Ring and little finger of this prosthetic hand are soft, each on a 3 mm spring wire. One part should hang both wires from the middle finger, so that they move with it.

Datum: the underside of the middle finger, a 4 mm plate. Two M3 x 8 countersunk screws come down through it, 4.5 mm to either side of the wires' plane. The wires run parallel to the plate, square to the line of the screws, 17.5 and 35.5 mm below it. Each has a flat, 1.1 mm from its axis, on the side towards the back of the hand. They must neither turn nor pull out, yet a worn finger must be replaceable.

Each fingertip can be pushed towards the back of the hand with 25 N, at 52 mm (ring) and 45 mm (little) ahead of the screws' line. It sits under silicone skin, where sweat can gather. Yearly need: 150.

Both fingertips twist this part, by 25 x (52 + 45) = 2,400 N mm, so it needs a solid stem and not a thin bracket. I make it 7.5 x 7 mm, where the twist above the ring finger's wire causes about 32 MPa. 7075-T6 takes that easily, is light, and is anodised against sweat.

At the top the stem widens to a head 15 mm across, with two M3 threads 5 mm deep for the screws from the middle finger.

The wires slide into 3.03 mm holes through the full 7 mm. An M3 set screw from the back of the hand bears on each flat, which stops turning and pulling, and comes undone for a new finger. For its thread I set the stem off centre: 4.7 mm from the wire's axis on that side, and 2.8 mm on the other.

The profile is milled from plate in one piece, 38.3 mm long, with rounded corners towards the skin.

The model, in build123d:

```python
"""Finger carrier. It hangs under the middle finger and holds the spring wires of ring and little finger, each by a set screw on its flat.
X runs towards the back of the hand, Y up to the middle finger, whose underside lies at Y = 0.5, and Z along the wires towards the fingertips."""

import math
from build123d import *

RING = [(371, 15.5, -17, 14.5, 8.9), (381, 17, -17, 11.2, 8.7), (391, 15.5, -17, 10.5, 8.7), (400, 11, -17, 9.8, 8.6), (408, 4.5, -17, 9.2, 8.3),
        (414, -3.5, -17, 8.5, 7.9), (417, -9.5, -17, 6.2, 6), (418.5, -13, -17)]
LITTLE = [(368, 13.5, -35, 12, 7.9), (377, 14, -35, 10, 7.9), (386, 13, -35, 9.2, 7.8), (394, 10.5, -35, 8.6, 7.7), (401, 7, -35, 8.1, 7.5),
          (407, 3, -35, 7.6, 7.2), (411.5, -0.5, -35, 5.8, 5.6), (414.5, -3, -35)]
BOND = 0.03  # a hole over the wire that slides into it; here nothing is bonded, so that a finger can be replaced
FLOAT = 0.2  # the end float of sector, fingers and thumb
LEAD = 0.3  # lead-in chamfers
PITCH = {1.6: 0.35, 2: 0.4, 3: 0.5, 4: 0.7}
FINGER_BEARING = (5, 10, 4)
SPLIT = 9.5
GAP = 7
MIDDLE_Z = SPLIT + GAP / 2
FINGER_THICK = 4
FINGER_HUB = 0.9
WIRE_D = 3
STEM_THICK = 7
STEM_SIDES = (-2.8, 4.7)
STEM_SCREWS = (-4.5, 4.5)


def outline(corners):
    """Diameter and height round a turned section. A third number chamfers that corner."""
    points = []
    for k, (d, z, *edge) in enumerate(corners):
        here = Vector(d / 2, z)
        beside = [Vector(c[0] / 2, c[1]) for c in (corners[k - 1], corners[(k + 1) % len(corners)])]
        points += [here + (p - here).normalized() * edge[0] for p in beside] if edge and edge[0] else [here]
    return [(p.X, p.Y) for p in points]


def section(corners):
    return Face(Wire.make_polygon([(r, 0, z) for r, z in outline(corners)]))


def slab(face, z0, z1, mode=Mode.ADD, on=Plane.XY):
    extrude(on.location * Pos(0, 0, z0) * face, z1 - z0, dir=on.z_dir, mode=mode)


def bore(at, d, mouth, floor, lead=0.0, on=Plane.XY):
    """A hole from mouth to floor, with its lead-in."""
    way = math.copysign(lead, floor - mouth)
    rim = [(d + 2 * lead, mouth), (d, mouth + way)] if lead else [(d, mouth)]
    add(on.location * Pos(at) * Solid.revolve(section([(0, mouth), *rim, (d, floor), (0, floor)]), 360, Axis.Z), mode=Mode.SUBTRACT)


def tapped(at, d, mouth, floor, on=Plane.XY):
    """A blind thread, with the tap drill's hole under it."""
    bore(at, d, mouth, floor, on=on)
    bore(at, d - PITCH[d], floor, floor + math.copysign(3 * PITCH[d], floor - mouth), on=on)


FINGER_SPREAD = GAP / 2 + FINGER_BEARING[2] + FLOAT / 2 + FINGER_HUB
MIDDLE_FINGER_Z = MIDDLE_Z - FINGER_SPREAD - FINGER_THICK
STEM_HEAD, STEM_THREAD, STEM_LEVELS = 6, 5, (RING[0][2], LITTLE[0][2])


def stem_plan():
    (left, right), half, top, end = STEM_SIDES, STEM_SCREWS[1] + 3, MIDDLE_FINGER_Z, STEM_LEVELS[1] - 2.8
    with BuildSketch() as plan:
        Polygon((left, end), (right, end), (right, top - STEM_HEAD - 3), (half, top - STEM_HEAD), (half, top), (-half, top), (-half, top - STEM_HEAD),
                (left, top - STEM_HEAD - 5), align=None)
        fillet(plan.vertices().filter_by(lambda v: v.Y < top - 1), 2.6)
    return plan.sketch.face()


with BuildPart() as carrier:
    slab(stem_plan(), -STEM_THICK / 2, STEM_THICK / 2)
    for level in STEM_LEVELS:
        bore((0, level), WIRE_D + BOND, STEM_THICK / 2, -STEM_THICK / 2, LEAD)
        bore((level, 0), 3, STEM_SIDES[1], 0, on=Plane.YZ)
    for across in STEM_SCREWS:
        tapped((across, 0), 3, -MIDDLE_FINGER_Z, STEM_THREAD - MIDDLE_FINGER_Z, Plane.XZ)

result = carrier.part
```
